Base of a switch's snap mechanism, on the box's bottom wall. Origin: hub axis at the wall; z up, angles anticlockwise.

- Hub: 16 diameter.
- Cam: underside at z 11.25. Its two stop rivets have 7 mm spigots, at radius 44, 108° and 252°; each takes blows of an estimated 5 kN.
- Handle pin: 8 mm, radius 17, to be stopped at 115° and 205° against 950 N. Its head reaches down to z 6.25.
- Contact crank pin: 12 mm, radius 20, to be stopped at -2° and 35°.
- Cam rivet's tail: 9.5 mm, radius 34, 132° to 228°, down to z 9.65.
- Spring rod: 13 x 2.5, centred at z 15.25, slides through at x -116, tilts 15° either way, thrusts 420 N.
- Interlock pivots: 5 mm spigots at (36, -24) and (32, 39). Their springs, 10 across, centred at z 11.1, end at (60, 8) and (60, 13).
- Cover catch: reaches y -22, from -y, at x 78.
- Wall's holes: 5.5 mm for M5 screws at (-88, -32), (-88, 32), (94, 17) and (94, 39); 7 mm at (-31, -37), where a screwdriver must pass through wall and base to lift the cover's hook off the cam while the switch is on.
- 2,000 yearly.

One bent plate holds the hub, the interlock pivots and every stop, so their positions come from a single laser cut. It is S235, 2.5 thick, zinc plated.

- **Deck.** Its top is at z 11, 0.25 below the cam. Sloped ends lead down to feet with four M5 screws, and the pin's head turns freely underneath.
- **Slots.** The ends of two arc slots stop the handle and the crank. The handle's 950 N gives 950 / (8 x 2.5) = 48 MPa. A third slot only clears the rivet's tail.
- **Spring end.** An upright 50 wide takes the rod: 420 x 14 / (50 x 2.5² / 6) = 113 MPa. Its 14.6 x 3.5 opening lets the rod tilt.
- **Openings.** The interlock springs lie half below the deck's top, so the deck is cut away round them and a tongue enters each. Beyond x 48 it is also cut back for the cover catch.

The weak point is the stop rivets' holes: 5,000 / (7 x 2.5) = 286 MPa, above S235's yield. They may widen, which needs an endurance test.

CAD program (build123d, mm):

```python
"""Frame. The ends of its slots stop handle and rotor; the third slot only clears the cam rivet's tail."""

from math import cos, degrees, radians, sin
from build123d import *

PLATE, PLATE_R = 2.5, 2  # thickness and inside bend radius
M5_HOLE = 5.5
PLAY = 0.25
LEVEL = PLATE + PLAY
SHOULDER_D = 8
SPIGOT_D = 5
SPIGOT_HOLE = SPIGOT_D + 0.1
HEAVY_SPIGOT = 7
HEAVY_SET = (9.5, 1.6)
HEAVY_HOLE = HEAVY_SPIGOT + 0.1
RETURN_OD = 10
RETURN_L = 22
TONGUE_W = 5.5
TONGUE_L = 7
HUB_D = 16
THROW = 90
CAM_SWING = 96
ROTOR_SWING = 33
ROTOR_OVER = 2
DECK, DECK_FROM, DECK_TO, FRAME_END, FRAME_W, SEAT_W = 11, -46, 75, 103, 96, 50
FRAME_SCREWS = [(-88, -32), (-88, 32), (94, 17), (94, 39)]
STOP_R, STOP_A = 44, 24  # STOP_A: degrees between the cam's rivet and the stop rivet that the cam lies against
DRIVE_R = 17
DRIVE_A = 205
DRIVE_SLOT = 8.8
CRANK_R, CRANK_PIN, CRANK_SLOT = 20, 12, 13.6
TOGGLE_R = 34
SEAT = 116
ROD_W = 13
CAM_Z = DECK + PLAY
ROD_Z = CAM_Z + LEVEL
LEVER_AT = (36, -24)
LEVER_SPRING = (24, 10)
FRAME_NOTCH = 48
RELEASE, RELEASE_D = (-31, -37), 7  # a screwdriver through this hole lifts the cover's hook off the cam
TAIL_AT = (32, 39)
TAIL_SPRING = (28, -4)


def polar(r, angle):
    return r * cos(radians(angle)), r * sin(radians(angle))


def folded(points, t, radius):
    """The section of a sheet t thick, from its middle line and its inside radius (or one for each bend)."""
    with BuildSketch() as section:
        with BuildLine():
            FilletPolyline(points, radius=[r + t / 2 for r in radius] if isinstance(radius, list) else radius + t / 2)
        trace(line_width=t)
    return section.sketch


def rounded(points, radius):
    """An outline with round corners."""
    with BuildSketch() as outline:
        Polygon(*points, align=None)
        fillet(outline.vertices(), radius)
    return outline.sketch


def arc_slot(radius, start, sweep, width, pin):
    """A slot about the origin whose ends meet a pin at start and at start + sweep."""
    slack = degrees((width - pin) / 2 / radius)
    with BuildSketch() as slot:
        with BuildLine(mode=Mode.PRIVATE) as path:
            CenterArc((0, 0), radius, start + slack, sweep - 2 * slack)
        SlotArc(path.edge(), width)
    return slot.sketch


TOGGLE_A = 180 + CAM_SWING / 2
STOPS = [polar(STOP_R, TOGGLE_A + STOP_A), polar(STOP_R, TOGGLE_A - CAM_SWING - STOP_A)]

foot, deck = PLATE / 2, DECK - PLATE / 2
rise, edge, seat = deck - foot, FRAME_W / 2, SEAT_W / 2
lever_x, lever_y = LEVER_AT[0] + LEVER_SPRING[0], LEVER_AT[1] + LEVER_SPRING[1] + RETURN_L
tail_x, tail_y = TAIL_AT[0] + TAIL_SPRING[0], TAIL_AT[1] + TAIL_SPRING[1] - RETURN_L
with BuildPart() as frame:
    with BuildSketch(Plane.XZ):
        add(folded([(-SEAT, ROD_Z + 14), (-SEAT, foot), (DECK_FROM - rise, foot), (DECK_FROM, deck), (DECK_TO, deck), (DECK_TO + rise, foot), (FRAME_END, foot)], PLATE, PLATE_R))
    extrude(amount=edge, both=True)
    with BuildSketch():
        end = [(30 - SEAT, edge), (10 - SEAT, seat), (-10 - SEAT, seat)]
        add(rounded([*end, *[(x, -y) for x, y in reversed(end)], (FRAME_NOTCH, -edge), (FRAME_NOTCH, lever_y), (FRAME_END, lever_y), (FRAME_END, edge)], 3))
        with Locations((tail_x, tail_y + RETURN_L / 2)):
            RectangleRounded(RETURN_OD + 5, RETURN_L, 1, mode=Mode.SUBTRACT)
        with Locations((lever_x, lever_y - TONGUE_L / 2), (tail_x, tail_y + TONGUE_L / 2)):
            Rectangle(TONGUE_W, TONGUE_L)
        for places, d in (([(0, 0)], HUB_D + PLAY), (STOPS, HEAVY_HOLE), ([LEVER_AT, TAIL_AT], SPIGOT_HOLE), (FRAME_SCREWS, M5_HOLE), ([RELEASE], RELEASE_D)):
            with Locations(*places):
                Circle(d / 2, mode=Mode.SUBTRACT)
        add(arc_slot(CRANK_R, -ROTOR_OVER, ROTOR_SWING + 2 * ROTOR_OVER, CRANK_SLOT, CRANK_PIN), mode=Mode.SUBTRACT)
        add(arc_slot(DRIVE_R, DRIVE_A - THROW, THROW, DRIVE_SLOT, SHOULDER_D), mode=Mode.SUBTRACT)
        add(arc_slot(TOGGLE_R, TOGGLE_A - CAM_SWING, CAM_SWING, HEAVY_SET[0] + 2, HEAVY_SET[0] + 2), mode=Mode.SUBTRACT)
    extrude(amount=40, mode=Mode.INTERSECT)
    with Locations((-SEAT, 0, ROD_Z + PLATE / 2)):
        Box(PLATE, ROD_W + 1.6, PLATE + 1, mode=Mode.SUBTRACT)

result = frame.part
```
